We need the case of a 30:1 worm reducer that hangs beside an index table. In mm from the worm wheel's middle:

- Table side, right: adapter face 53.5 out, 42 spigot, two M8 screws 59.5 to either side and 13 up.
- Wheel: 73 × 18, fitted from the left. Right bearing 55 × 13, outer face 39.5 out.
- Left: cover face 38 out, 78 spigot, 8 long. Four M5 screws: two 42.5 to either side and 26 up, two 20 to either side and 39 down.
- Worm: 44.45 below, front to back, 25.5 thick, front neck 15.5. It comes out to the rear. Bearings: 40 × 12, ending 47 back, and 28 × 8, ending 30 forward. End cap: face 57 back, four M4 on 49.
- Motor: IEC 71 B14, face 93 forward, with a 30 coupling. It comes off without draining oil.
- Free below: 107.

Peak output is 42 N m; the motor's overhang adds 10. Indoors, 400 a year.

The case has two rooms: an oil room for the gears and a dry bell for the coupling. A seal bore in the wall between them lets the motor come off with the oil still in.

It is sand-cast in A356, with cores for both rooms, then bored. The wheel enters through the cover's 78 mm seat into a 76 mm room, which leaves 1.5 mm round it and widens to 80 mm further in. The 40 mm rear bearing bore lets the 25.5 mm worm out. A 3 mm wall behind the front bearing has a 16 mm hole: the worm's neck passes, but the bearing is held back and stripped off as the worm is pressed out.

Two ears take the torque, 52 / 0.119 = 440 N at each. The 42 mm seal bore also receives the adapter's spigot, so the case is centred on the shaft it drives.

The motor flange, 51 mm in radius, reaches 95.5 mm down, within the 107 mm. A 6 mm hole under the bell drains it and admits a key to the coupling's screw.

The part in build123d (millimetres):

```python
"""Reducer case."""

import math
from build123d import *

WORM_CENTRES = 44.45
WORM_X = -171.5
M4, M5, M6, M8 = (4, 0.7), (5, 0.8), (6, 1), (8, 1.25)
NPT_1_8, NPT_1_4, NPT_3_8 = (10.3, 0.941), (13.7, 1.411), (17.1, 1.411)  # without their taper of 1 in 16
PIPE_DRILLS = {NPT_1_8: 8.7, NPT_1_4: 11.1, NPT_3_8: 14.7}
CLEARANCE = {M4: 4.5, M5: 5.5, M6: 6.6, M8: 9}
DRAFT = 1
SLOPE = math.tan(math.radians(DRAFT))
CAST_R, COVE = 3, 2  # a casting's inside corners: the usual radius, and the least
MOUTH, EDGE, LEAD_IN = 0.3, 0.5, 1  # chamfers: on holes, on edges, and where a seal or a fit goes in
WHEEL_BEARING = (30, 55, 13)  # 6006
WHEEL_SHIM = (45, 54.9, 0.5)  # DIN 988; one behind each bearing, picked to centre the wheel and set the end play
WORM_BEARING, FRONT_BEARING = (17, 40, 12), (12, 28, 8)  # 7203 behind the worm and 7001 before it
WHEEL_SEAL = (30, 42, 7)
SHOULDER = 3  # behind an outer ring or a seal
CASE_RIGHT_X, CASE_LEFT_X, CASE_R, CASE_ROOM_R = -118, -209.5, 49, 38
WHEEL_ROOM_R, WHEEL_ROOM_FROM = 40, -14  # the room widens round the wheel, beyond the cover's threads
EAR_T = 10.5
EAR_HOLE, EAR_R, EAR_CORNER = (59.5, 13), 8, (50.5, 33.5)
EAR_SPOT = (18, 1.5)  # spot face under the screw's head
CASE_BOSSES, CASE_BOSS_R, CASE_BOSS_L = [(s * y, z) for y, z in ((42.5, 26), (20, -39)) for s in (1, -1)], 7.5, 16.5
SIDE_SPIGOT_D = 78
SIDE_SPIGOT_L = 8
RIGHT_BEARING_X = -132
CASE_LEFT, CASE_BEARING, CASE_RIGHT = (x - WORM_X for x in (CASE_LEFT_X, RIGHT_BEARING_X, CASE_RIGHT_X))  # from the worm's axis
BARREL_R, BARREL_END, BELL_R, BELL_ROOM_R, BELL_END = 29, 57, 34.5, 27, -27
NECK_R, NECK_FLAT, NECK_Y, CASE_SEAM = 37, 35, (-53, -44), 0.6
MOTOR_FACE, INPUT_FLANGE_R, INPUT_FLANGE_T = -93, 51, 10
WORM_FRONT_SEAT = -30
STRIPPER, STRIPPER_HOLE = (-21.5, -18.5), 16  # this wall holds the front bearing back when the worm is pressed out to the rear
CIRCLIP_T, CIRCLIP_GROOVE = 1.2, (29.4, 1.3)  # DIN 472 for a bore of 28
BELL_FLOOR, BELL_SPOT_D, BELL_DRAIN = -41, 36, 6  # a key reaches the coupling's screw through the drain
INPUT_SEAL_AT = -39
CAP_CIRCLE = 49
CAP_THREAD_DEPTH, SIDE_THREAD_DEPTH, CASE_PORT = 10.5, 12, (9, 19)  # a port is tapped and drilled so deep
CASE_PLUG_R, CASE_FILL, CASE_LEVEL = 8, (-4, 50, 16), (19, 52, -8)
CASE_DRAIN = -WORM_CENTRES - BARREL_R - 4
WORM_FRONT_END = -52
WORM_INPUT_L = 12
COUPLING_HUB_L = 11
WORM_HUB_AT = WORM_FRONT_END + WORM_INPUT_L - COUPLING_HUB_L / 2  # the hubs' middles, from the wheel's axis
IEC_SPIGOT_D = 70
IEC_SPIGOT_H = 2.5
IEC_CIRCLE = 85
IEC_RECESS = IEC_SPIGOT_H + 1
UP = (Align.CENTER, Align.CENTER, Align.MIN)
DOWN = (Align.CENTER, Align.CENTER, Align.MAX)


def outline(points):
    """A flat face through the points, facing up."""
    face = Face(Wire.make_polygon(points))
    return face if face.normal_at().Z > 0 else Face(Wire.make_polygon(points[::-1]))


def half_section(*points):
    """The section (radius, z) of a piece that is round about z."""
    return Plane.XZ * outline(points)


def tap_drill(thread):
    return PIPE_DRILLS.get(thread, round(thread[0] - thread[1], 1))


def tapped(thread, depth, drill_depth=None):
    """A thread from z = 0 down, drilled two pitches deeper or to the depth given."""
    d, pitch = thread
    core, floor = tap_drill(thread) / 2, -(drill_depth or depth + 2 * pitch)
    return Solid.revolve(half_section((0, 0), (d / 2 + MOUTH, 0), (d / 2, -MOUTH), (d / 2, -depth), (core, -depth), (core, floor), (0, floor - 0.6 * core)), 360, Axis.Z)


def bored(d, depth, lead_in=LEAD_IN):
    """A flat-bottomed seat with its lead-in, from z = 0 down."""
    return Solid.revolve(half_section((0, 0), (d / 2 + lead_in, 0), (d / 2, -lead_in), (d / 2, -depth), (0, -depth)), 360, Axis.Z)


def ears_outline():
    """The two mounting ears of the reducer, with the bar between them."""
    with BuildSketch() as ears:
        with BuildLine():
            lobe = CenterArc(EAR_HOLE, EAR_R, -55, 95)
            Polyline(lobe @ 1, EAR_CORNER, (0, EAR_CORNER[1]), (0, -10), (42, -10), lobe @ 0)
        make_face()
        fillet(ears.vertices().sort_by_distance((*EAR_CORNER, 0))[0], 3)
        mirror(about=Plane.YZ)
    return ears.sketch


def case_body():
    """The reducer casting's outside about the wheel's centre. It parts at y = 0, and a core forms the bell."""
    back = MOTOR_FACE + INPUT_FLANGE_T
    with BuildPart() as barrel:
        with BuildSketch(Plane.XZ):
            add(outline([(0, MOTOR_FACE), (INPUT_FLANGE_R, MOTOR_FACE), (INPUT_FLANGE_R, MOTOR_FACE + 4), (INPUT_FLANGE_R - 2, back), (BELL_R, back),
                         (BELL_R, NECK_Y[0] - 3), (NECK_R, NECK_Y[0]), (NECK_R, NECK_Y[1]), (BARREL_R + (BARREL_END - NECK_Y[1]) * SLOPE, BELL_END),
                         (BARREL_R, BARREL_END), (0, BARREL_END)]))
            fillet(vertices().filter_by_position(Axis.Y, NECK_Y[1] - 1, 0), 10)
            fillet(vertices().filter_by_position(Axis.Y, back - 1, NECK_Y[0] + 1).filter_by_position(Axis.X, 1, NECK_R + 1), COVE)
        revolve()
    with BuildPart() as boss:
        with BuildSketch(Plane.YZ.offset(CASE_LEFT)):
            SlotCenterPoint((0, CASE_BOSSES[0][1]), CASE_BOSSES[0], 2 * CASE_BOSS_R)
        extrude(amount=2 * CASE_BOSS_L)
        for y, z in CASE_BOSSES[:2]:
            split(bisect_by=Plane((CASE_LEFT + CASE_BOSS_L, y, z), z_dir=(1, math.copysign(3 * SLOPE, y), 0)), keep=Keep.BOTTOM)
    with BuildPart() as ears:
        extrude(Plane.YZ.offset(CASE_RIGHT) * ears_outline(), -2 * EAR_T)
        for side in (1, -1):
            split(bisect_by=Plane((CASE_RIGHT - EAR_T - EAR_SPOT[1], side * EAR_HOLE[0], 0), z_dir=(1, -side * SLOPE, 0)))
    with BuildPart() as case:
        revolve(outline([(CASE_LEFT, 0), (CASE_LEFT, CASE_R), (CASE_RIGHT, CASE_R), (CASE_RIGHT, 0)]).rotate(Axis.X, 90), Axis.X)
        add(WORM_IN_CASE * barrel.part.rotate(Axis.Z, 180))
        fillet(case.edges(Select.NEW), CAST_R)
        add([ears.part, boss.part])
        fillet([e for e in case.edges(Select.NEW) if CASE_LEFT + 0.1 < e.center().X < CASE_RIGHT - 0.1], COVE)
        # The neck's collar is flat on top
        with BuildSketch(Plane.YZ):
            with Locations((0, NECK_FLAT - WORM_CENTRES)):
                Rectangle(5 - NECK_Y[0], 10, align=(Align.MAX, Align.MIN))
            Circle(CASE_R, mode=Mode.SUBTRACT)
            fillet(vertices().group_by(Axis.Y)[0].sort_by(Axis.X)[-1], COVE)
        extrude(amount=BARREL_R, both=True, mode=Mode.SUBTRACT)
        with Locations(*case_plug_places()):
            Cone(CASE_PLUG_R + 1, CASE_PLUG_R, 12, align=DOWN)
        fillet(case.edges(Select.NEW), COVE)
        # The parting's seam along the top
        with BuildSketch(Plane.YZ.offset(CASE_LEFT)):
            add(outline([(0, CASE_R + CASE_SEAM), (-2 * CASE_SEAM, CASE_R - CASE_SEAM), (2 * CASE_SEAM, CASE_R - CASE_SEAM)]))
        extrude(amount=CASE_RIGHT - CASE_LEFT)
    return case.part


def case_rooms():
    """The cored rooms of the wheel and the coupling."""
    start, wall, mouth = CASE_LEFT + SIDE_SPIGOT_L, CASE_BEARING - WHEEL_BEARING[2], MOTOR_FACE + IEC_RECESS
    with BuildPart() as wheel_room:
        with BuildSketch(Plane.XZ):
            add(outline([(start, 0), (start, CASE_ROOM_R), (WHEEL_ROOM_FROM - 8, CASE_ROOM_R), (WHEEL_ROOM_FROM, WHEEL_ROOM_R), (wall, WHEEL_ROOM_R), (wall, 0)]))
            fillet([v for v in vertices() if v.X > start and v.Y > 0], CAST_R)
        revolve(axis=Axis.X)
    with BuildPart() as bell:
        with BuildSketch(Plane.XZ):
            add(outline([(0, mouth), (BELL_ROOM_R, mouth), (BELL_ROOM_R - 1, BELL_FLOOR), (0, BELL_FLOOR)]))
            fillet([v for v in vertices() if v.X > 0 and v.Y > mouth], CAST_R)
        revolve()
    return [wheel_room.part, WORM_IN_CASE * bell.part]


def ear_places(z):
    return [Pos(side * EAR_HOLE[0], EAR_HOLE[1], z) for side in (1, -1)]


def case_plug_places():
    """Fill, level and drain, in the reducer case's coordinates."""
    return [Location(CASE_FILL, (-90, 0, 0)), Location(CASE_LEVEL, (-90, 0, 0)), Location((0, 0, CASE_DRAIN), (180, 0, 0))]


WORM_IN_CASE = Location(Plane((0, 0, -WORM_CENTRES), (0, 0, 1), (0, 1, 0)))

with BuildPart() as case:
    add(case_body())
    add(case_rooms(), mode=Mode.SUBTRACT)
    # Seats on the wheel's axis
    with Locations(Location((CASE_LEFT, 0, 0), (0, -90, 0))):
        add(bored(SIDE_SPIGOT_D, SIDE_SPIGOT_L + 1), mode=Mode.SUBTRACT)
    with Locations(Location((CASE_BEARING - WHEEL_BEARING[2], 0, 0), (0, -90, 0))):
        add(bored(WHEEL_BEARING[1], WHEEL_BEARING[2] + WHEEL_SHIM[2]), mode=Mode.SUBTRACT)
        Cylinder(WHEEL_BEARING[1] / 2 - SHOULDER, WHEEL_BEARING[2] + 1, align=DOWN, mode=Mode.SUBTRACT)
    with Locations(Plane.YZ.offset(CASE_RIGHT)):
        add(bored(WHEEL_SEAL[1], CASE_RIGHT - CASE_BEARING), mode=Mode.SUBTRACT)
        with Locations(*ear_places(-EAR_T)):
            Cylinder(CLEARANCE[M8] / 2, EAR_T, align=UP, mode=Mode.SUBTRACT)
            Cylinder(EAR_SPOT[0] / 2, 2 * EAR_SPOT[1], align=DOWN, mode=Mode.SUBTRACT)
    # The worm's bore and the IEC 71 B14 face
    with Locations(WORM_IN_CASE * Pos(0, 0, BARREL_END)):
        add(bored(WORM_BEARING[1], BARREL_END - STRIPPER[1]), mode=Mode.SUBTRACT)
        with PolarLocations(CAP_CIRCLE / 2, 4, 45):
            add(tapped(M4, CAP_THREAD_DEPTH), mode=Mode.SUBTRACT)
    with Locations(WORM_IN_CASE * Location((0, 0, INPUT_SEAL_AT), (180, 0, 0))):
        add(bored(FRONT_BEARING[1], STRIPPER[0] - INPUT_SEAL_AT), mode=Mode.SUBTRACT)
        Cylinder(STRIPPER_HOLE / 2, STRIPPER[1] - INPUT_SEAL_AT, align=DOWN, mode=Mode.SUBTRACT)
        Cylinder(BELL_SPOT_D / 2, 2 * (INPUT_SEAL_AT - BELL_FLOOR), align=UP, mode=Mode.SUBTRACT)
    with Locations(WORM_IN_CASE * Pos(0, 0, WORM_FRONT_SEAT - CIRCLIP_T)):
        Cylinder(CIRCLIP_GROOVE[0] / 2, CIRCLIP_GROOVE[1], align=UP, mode=Mode.SUBTRACT)
    with Locations((0, WORM_HUB_AT, -WORM_CENTRES)):
        Cylinder(BELL_DRAIN / 2, NECK_R + 1, align=DOWN, mode=Mode.SUBTRACT)
    with Locations(WORM_IN_CASE * Location((0, 0, MOTOR_FACE), (180, 0, 0))):
        add(bored(IEC_SPIGOT_D, IEC_RECESS, EDGE), mode=Mode.SUBTRACT)
        with PolarLocations(IEC_CIRCLE / 2, 4, 45):
            Cylinder(CLEARANCE[M6] / 2, INPUT_FLANGE_T, align=DOWN, mode=Mode.SUBTRACT)
    with Locations(*[Location((CASE_LEFT, y, z), (0, -90, 0)) for y, z in CASE_BOSSES]):
        add(tapped(M5, SIDE_THREAD_DEPTH), mode=Mode.SUBTRACT)
    with Locations(*case_plug_places()):
        add(tapped(NPT_1_8, *CASE_PORT), mode=Mode.SUBTRACT)

result = case.part
```
